A drone's full liquid tank overhangs its frame plate at the front, and on each side something must catch the overhang when the plastic sags or the aircraft lands hard, yet stay about 2 mm clear otherwise. Measured forward from a rear M5 frame bolt, with heights from the plate's top, the front M5 bolt is at 176.6 mm, and the tank's underside is 11 mm up as far as 39 mm, then rises evenly through 21 mm at 60 to 61 mm at 148. Each side may take 105 N, a quarter of the tank's weight at twice gravity; expect spray and rain, and 8,000 pieces a year.

Both fixings already exist as frame bolts, so I bridge them with one strip, 22 × 2.5 mm, laser cut from 5052-H32, bent and anodised. From the rear foot it climbs at about 24°, nearly parallel to the tank's underside, so a sagging wall meets a long face and not an edge. At 148 mm it turns down steeply to the front foot; this short leg works as a strut under the highest point.

The worst load is in the middle of the ramp. As a simple beam 126 mm long, 105 N gives 3.3 N·m; the section modulus is 22.9 mm³, so the stress is 144 MPa against a yield of about 193. A 2 mm strip would reach 225 MPa and stay bent.

The 5.8 mm holes give the M5 bolts some room for bending errors. The strip is symmetrical about its length, so the same piece serves left and right.

The model, in CadQuery:

```python
"""Tank stay."""

from math import atan2, cos, sin
import cadquery as cq

ROOT_X, ROOT_Y = 20, -155
FRONT_ANGLE = 37
FRONT_START = 65
REAR_ANGLE = 53
REAR_START = 95
SOCKET_L = 80
SOCKET_BOLTS = [(x, y) for x in (-30, 30) for y in (-26, 26)]
STAY_W, STAY_T = 22, 2.5


def folded_sheet(points, t, width):
    """Sheet of thickness t along a centre line, bent with an inside radius of t."""
    angles = [atan2(z1 - z0, x1 - x0) for (x0, z0), (x1, z1) in zip(points, points[1:])]
    upper, lower, inside, outside = [], [], [], []
    for (x, z), a, b in zip(points, angles[:1] + angles, angles + angles[-1:]):
        reach = t / 2 / cos((b - a) / 2)
        dx, dz = -reach * sin((a + b) / 2), reach * cos((a + b) / 2)
        upper.append((x + dx, z + dz))
        lower.append((x - dx, z - dz))
        if a != b:
            inside.append(upper[-1] if b > a else lower[-1])
            outside.append(lower[-1] if b > a else upper[-1])

    def at(corners):
        places = [cq.Vector(x, 0, z) for x, z in corners]
        return lambda edge: any((edge.Center() - place).Length < 0.01 for place in places)

    sheet = cq.Workplane("XZ").polyline(lower + upper[::-1]).close().extrude(width / 2, both=True)
    sheet = sheet.edges("|Y").filter(at(inside)).fillet(t)
    return sheet.edges("|Y").filter(at(outside)).fillet(2 * t)


HEADINGS = (180 + FRONT_ANGLE, -FRONT_ANGLE, REAR_ANGLE, 180 - REAR_ANGLE)
STARTS = (FRONT_START,) * 2 + (REAR_START,) * 2
ARMS = [
    cq.Location((side * ROOT_X, ROOT_Y, 0), (0, 0, 1), heading)
    for side, heading in zip((-1, 1, 1, -1), HEADINGS)
]
SOCKETS = [arm * cq.Location((start + SOCKET_L / 2, 0, 0)) for arm, start in zip(ARMS, STARTS)]


def point(place, x=0, y=0, z=0):
    return (place * cq.Location((x, y, z))).toTuple()[0]


FRAME_BOLTS = [point(socket, x, y)[:2] for socket in SOCKETS for x, y in SOCKET_BOLTS]
STAY_FEET = [cq.Vector(*FRAME_BOLTS[k]) for k in (10, 7)]
STAY_SPAN = (STAY_FEET[1] - STAY_FEET[0]).Length
STAY_FOLD = [(-10, STAY_T / 2), (22, STAY_T / 2), (148, 57), (163, STAY_T / 2), (STAY_SPAN + 8, STAY_T / 2)]

holes = cq.Workplane("XY").pushPoints([(0, 0), (STAY_SPAN, 0)]).circle(5.8 / 2).extrude(STAY_T)
stay = folded_sheet(STAY_FOLD, STAY_T, STAY_W).cut(holes)

result = stay
```
